- The base of a welded pedestal that stands on a travelling carriage. Datum: the carriage's centre; x points away from the work.
- Carriage plate: 20 thick, flat, with room for M12 threads.
- Welded on top: a box 380 wide, its side plates running from x = -225 to 112.
- An air cylinder on the pedestal pushes the work with 1,870 N, 497 above the carriage plate.
- The pedestal must return to its exact place after removal.
- Neighbours on the carriage: a lubricator from x = 125, a bracket from y = 235, the carriage's edge at x = -285.
- Screws must be reachable from above.
- 12 a year.

The push tips the pedestal with 1,870 × 0.497 = 929 N m. I place six M12 screws in two rows outside the box, at x = -205, -60 and 85. If only the pair at one end held, over the 290 mm between the end pairs, each screw would carry 1.6 kN.

The rows lie at y = ±208. A screw head then ends 9 mm from the box, which leaves room for the weld and a key. The plate is 375 × 450, and so stays 5 mm from the lubricator and 10 from the bracket.

It is 12 mm S235, laser-cut, which welds well to the box. The 13 mm screw holes can't locate anything, so two 12 mm dowels at x = -135 do. Their holes are reamed after welding, together with the carriage plate, because the heat would have moved them.

CAD program (build123d, mm):

```python
"""Pedestal foot."""

from functools import cache
from build123d import *

CLEAR = {4: 4.5, 5: 5.5, 6: 6.6, 8: 9, 10: 11, 12: 13, 16: 17}  # clearance holes
LEAD = 0.5  # lead-in chamfer of bores, spigots and shaft ends
PED_T = 12
PED_FOOT = (-255, 120, 450)  # from, to, width
PED_SCREWS = [(x, y) for x in (-205, -60, 85) for y in (-208, 208)]
PED_DOWELS, DOWEL_D = [(-135, -208), (-135, 208)], 12
UP = (0, 0, 1)
DOWN = (0, 0, -1)
EAST = (1, 0, 0)
NORTH = (0, 1, 0)
CUT = Mode.SUBTRACT


def at(origin, z=UP, x=None):
    """The place whose own z, and x if it matters, point the given ways."""
    return Plane(origin, x_dir=x or (NORTH if abs(z[0]) > 0.9 else EAST), z_dir=z).location


def on(points, z):
    return [(x, y, z) for x, y in points]


def revolved(*profile):
    """The solid of revolution of points (r, z) about z."""
    with BuildPart(mode=Mode.PRIVATE) as solid:
        with BuildSketch(Plane.XZ):
            Polygon(*profile, align=None)
        revolve(axis=Axis.Z)
    return solid.part


def fit_hole(d, depth=None):
    """A reamed or bored hole, H7, with its lead-in."""
    if depth:
        add(revolved((0, 0), (d / 2 + LEAD, 0), (d / 2, -LEAD), (d / 2, -depth), (0, -depth)), mode=CUT)
    else:
        CounterSinkHole(d / 2, d / 2 + LEAD, counter_sink_angle=90)


@cache
def make_pedestal_foot():
    start, stop, width = PED_FOOT
    with BuildPart() as foot:
        with BuildSketch():
            with Locations(((start + stop) / 2, 0)):
                RectangleRounded(stop - start, width, 10)
        extrude(amount=PED_T)
        with Locations(*on(PED_SCREWS, PED_T)):
            Hole(CLEAR[12] / 2)
        with Locations(*[at(p, DOWN) for p in on(PED_DOWELS, 0)]):
            fit_hole(DOWEL_D)
    return foot.part


result = make_pedestal_foot()
```
